Each of the two side covers on a robot's forearm needs a seal against coolant, to IP67 and from 0 to 45 °C, and with 800 arms a year that makes 1,600. The seat is 98 mm wide at its straight root and narrows to a round nose of 43.5 mm radius centred 240 mm from it; its land is 5 mm wide along the sides and 9 mm at the root. Seen from the middle of the root, M3 screws stand at x = 7, y = ±42; x = 124, y = ±40; x = 240, y = ±37.5; and x = 277.5, y = 0, each inside a 4.5 mm brass sleeve that stops the thin plastic cover 1 mm above the seat. Round each screw the land widens into a boss of 4.8 mm radius; on the left side, pockets for the wrist's drive trim land and bosses to 4.5 mm in places.

Between screws up to 117 mm apart, a thin cover can press only lightly, so the seal has to yield easily. Soft closed-cell foam does. Its rubber is NBR/PVC, which resists oil; the common EPDM foam would swell in oily coolant. At 1.5 mm thick it is squeezed by a third when the sleeves stop the cover at 1 mm.

The piece is flat and is cut from strip on a steel-rule die. One outline, turned over, serves both sides of the arm, so one die makes all 1,600.

The frame stays 0.2 mm inside the seat's edge. It is 4.8 mm wide along the sides and 7.8 mm at the root, and so stays on the land, but for an overhang of up to 0.5 mm where the left one is trimmed.

The holes are 4.8 mm, to pass the sleeves freely. They lie too far in for so narrow a frame, so the foam widens round each one to a radius of 5 mm and leaves a ring of at least 2.6 mm, of which at least 2.1 mm lies on the boss.

The part in build123d (millimetres):

```python
"""Forearm gasket, cut from soft closed-cell NBR/PVC foam. The middle of the seat's root is at x = 95, y = 0; the foam lies from z = 0 up."""

import math
from build123d import *

def polar(r, angle, centre=(0, 0)):
    return centre[0] + r * math.cos(math.radians(angle)), centre[1] + r * math.sin(math.radians(angle))


def grid(us, vs):
    return [(u, v) for u in us for v in vs]


FOREARM = 335
J5_AT = (FOREARM, 0)
DRAFT = 1
GASKET = 1.5
RIM = 6
LIMITER = {3: (3.2, 4.5), 4: (4.3, 6)}
CLEAR = {3: 3.4, 4: 4.5, 5: 5.5, 6: 6.6, 8: 9, 10: 11}
HEAD = {3: (5.5, 2.5), 4: (7, 3), 5: (8.5, 4), 6: (10, 5), 8: (13, 6), 10: (16, 8)}  # ISO 4762: head, key
FOREARM_ROOT = 95
ROOT_HALF = 49
TIP_R = 43.5
FOREARM_SCREWS = [*grid((102,), (-42, 42)), *grid((219,), (-40, 40)), *grid((FOREARM,), (-37.5, 37.5)), (FOREARM + 37.5, 0)]


def lean(length, angle=DRAFT):
    return length * math.tan(math.radians(angle))


def tongue(inset=0, root=FOREARM_ROOT):
    """The forearm's side outline."""
    narrowing = math.degrees(math.atan2(ROOT_HALF - TIP_R, FOREARM - FOREARM_ROOT))
    upper, tip, lower = (polar(TIP_R - inset, angle, J5_AT) for angle in (90 - narrowing, 0, narrowing - 90))
    half = upper[1] + lean(upper[0] - root, narrowing)
    return Wire([Edge.make_line((root, half), (root, -half)), Edge.make_line((root, -half), lower), Edge.make_three_point_arc(lower, tip, upper), Edge.make_line(upper, (root, half))])


def gasket_shape(outer, inner, spots, m, limiters=True):
    hole = LIMITER[m][1] + 0.3 if limiters else CLEAR[m]
    with BuildSketch() as window:
        add(Face(inner))
        with Locations(*spots):
            Circle(HEAD[m][0] / 2 + 2.3, mode=Mode.SUBTRACT)
    with BuildSketch() as shape:
        add(Face(outer))
        add(window.sketch, mode=Mode.SUBTRACT)
        with Locations(*spots):
            Circle(hole / 2, mode=Mode.SUBTRACT)
    return shape.face()


shape = gasket_shape(tongue(0.2, FOREARM_ROOT + 0.2), tongue(RIM - 1, FOREARM_ROOT + 8), FOREARM_SCREWS, 3)
thickness = GASKET

with BuildPart() as piece:
    extrude(shape, thickness, dir=(0, 0, 1))

result = piece.part
```
